Inside a robot's wire feeder, this part carries the wire drive, the torch socket and the gas valve. Datum: the top of the base plate; x forward, z up.
- Enclosure inside: x from -63 to 261 mm, 251 mm high, with corners of 24 mm radius. Its feet with their screws are 9 mm high, behind x = -11 and ahead of x = 209. The plate between can be tapped.
- Wire line: z = 142 mm, 30 mm in front of this part's rear face.
- Wire drive, 2.5 kg: mounts on the rear face with M4 screws at x = 88 and 212, z = 85 and 197. A body of 104 by 130 mm passes through.
- Torch socket: its block ends at x = 261, has M6 threads toward this part at x = 249, z = 116 and 168, and must stay in line with the drive.
- Torch cable: 100 N down at x = 469.
- Gas valve near x = 30, z = 62, with M4 screws at x = 8 and 52, z = 48. A rear lid needs four fixing points.
- 400 a year.

Drive and torch socket must share one piece, or the wire would kink between them whenever the enclosure flexes. An upright wall with one bent foot does this: 5 mm aluminium sheet, laser-cut, then bent once on an 8 mm inside radius.

The wall is 308 mm long and ends 238 mm up. The foot is 168 mm long and sits between the enclosure's feet, held by three M6 screws. Beyond it the wall starts 18 mm up and passes over those feet. A window of 106 by 132 mm lets the drive's body through.

The torch cable's 100 N acts parallel to the wall, where sheet is stiff. At the foot's front end the moment is 100 × 0.285 = 28.5 N m. If the 57 mm strip under the window took it alone, it would see 28,500 / (5 × 57² / 6) = 11 MPa. The cable pulls 27.5 mm in front of the sheet's middle, so it also twists the wall with 2.75 N m. In the same strip alone, that is a shear of 2,750 / (57 × 5² / 3) = 6 MPa. Aluminium sheet bears both with ease.

Threads for drive, valve and lid posts are tapped straight into the sheet. Two clear holes at x = 249 take the socket block's screws.

The part in CadQuery (millimetres):

```python
"""Feeder frame."""

import cadquery as cq

CLEARANCE = {3: 3.4, 4: 4.5, 5: 5.5, 6: 6.6, 8: 9, 10: 11, 16: 18}


def grid(us, vs):
    return [(u, v) for u in us for v in vs]


def both(size, centre=0):
    return centre - size, centre + size


FEEDER_X = (-66, 264)
FEEDER_H = 254
BAND_Y = (-36, 24)
BAND_T = 3
WIRE_Z = 142
FRAME_T, FRAME_R, FRAME_SCREWS, POSTS = 5, 8, grid((40, 90, 160), [0]), grid((FEEDER_X[0] + 32, FEEDER_X[1] - 32), (32, FEEDER_H - 32))
ROLL_D, DRIVE_X, DRIVE_WINDOW = 40, 150, (104, 130)
DRIVE_Z = WIRE_Z - ROLL_D / 2 - 0.6  # under a wire of 1.2
DRIVE_SCREWS, VALVE_AT, VALVE_SCREWS = grid(both(62, DRIVE_X), both(56, DRIVE_Z + 20)), (30, 62), grid(both(22), [-14])
SOCKET_BLOCK_T = 24
SOCKET_BLOCK_SCREWS = both(26)
SOCKET_BLOCK_X = FEEDER_X[1] - BAND_T - SOCKET_BLOCK_T


def feeder_frame():
    """Drawn with y against the brief's x, and x across the feeder toward this part's rear face."""
    (x0, x1), foot, low, high = (FEEDER_X[0] + 16, FEEDER_X[1] - 6), (16, 184), 18, FEEDER_H - 16
    face = BAND_Y[1]
    bend = FRAME_T + FRAME_R

    # the foot, with its bend up to the wall
    body = (
        cq.Workplane("XZ", origin=(0, -foot[0], 0))
        .moveTo(-14, 0)
        .lineTo(face - bend, 0)
        .tangentArcPoint((face, bend), relative=False)
        .lineTo(face, low)
        .lineTo(face - FRAME_T, low)
        .lineTo(face - FRAME_T, bend)
        .tangentArcPoint((face - bend, FRAME_T), relative=False)
        .lineTo(-14, FRAME_T)
        .close()
        .extrude(foot[1] - foot[0])
        .edges("|Z and <X")
        .fillet(4)
    )

    # the wall
    wall = cq.Workplane("YZ", origin=(face, 0, 0))
    plate = (
        wall.center(-(x0 + x1) / 2, (low + high) / 2)
        .rect(x1 - x0, high - low)
        .extrude(-FRAME_T)
        .edges("|X")
        .fillet(8)
    )
    body = (
        body.union(plate)
        .edges("|X")
        .edges(cq.selectors.BoxSelector((face - FRAME_T - 1, -foot[1] - 1, low - 1), (face + 1, -foot[0] + 1, low + 1)))
        .fillet(3)
    )

    window = (
        cq.Workplane("YZ", origin=(face, -DRIVE_X, DRIVE_Z + 20))
        .rect(DRIVE_WINDOW[0] + 2, DRIVE_WINDOW[1] + 2)
        .extrude(-FRAME_T)
        .edges("|X")
        .fillet(4)
    )

    valve = [(VALVE_AT[0] + u, VALVE_AT[1] + v) for u, v in VALVE_SCREWS]
    threads = (
        cq.Workplane("YZ", origin=(face, 0, 0))
        .pushPoints([(-x, z) for x, z in DRIVE_SCREWS + valve + POSTS])
        .circle(4 / 2)
        .extrude(-FRAME_T)
    )
    socket = (
        cq.Workplane("YZ", origin=(face, 0, 0))
        .pushPoints([(-(SOCKET_BLOCK_X + SOCKET_BLOCK_T / 2), WIRE_Z + z) for z in SOCKET_BLOCK_SCREWS])
        .circle(CLEARANCE[6] / 2)
        .extrude(-FRAME_T)
    )
    holes = (
        cq.Workplane("XY")
        .pushPoints([(y, -x) for x, y in FRAME_SCREWS])
        .circle(CLEARANCE[6] / 2)
        .extrude(FRAME_T)
    )
    return body.cut(window).cut(threads).cut(socket).cut(holes)


result = feeder_frame()
```
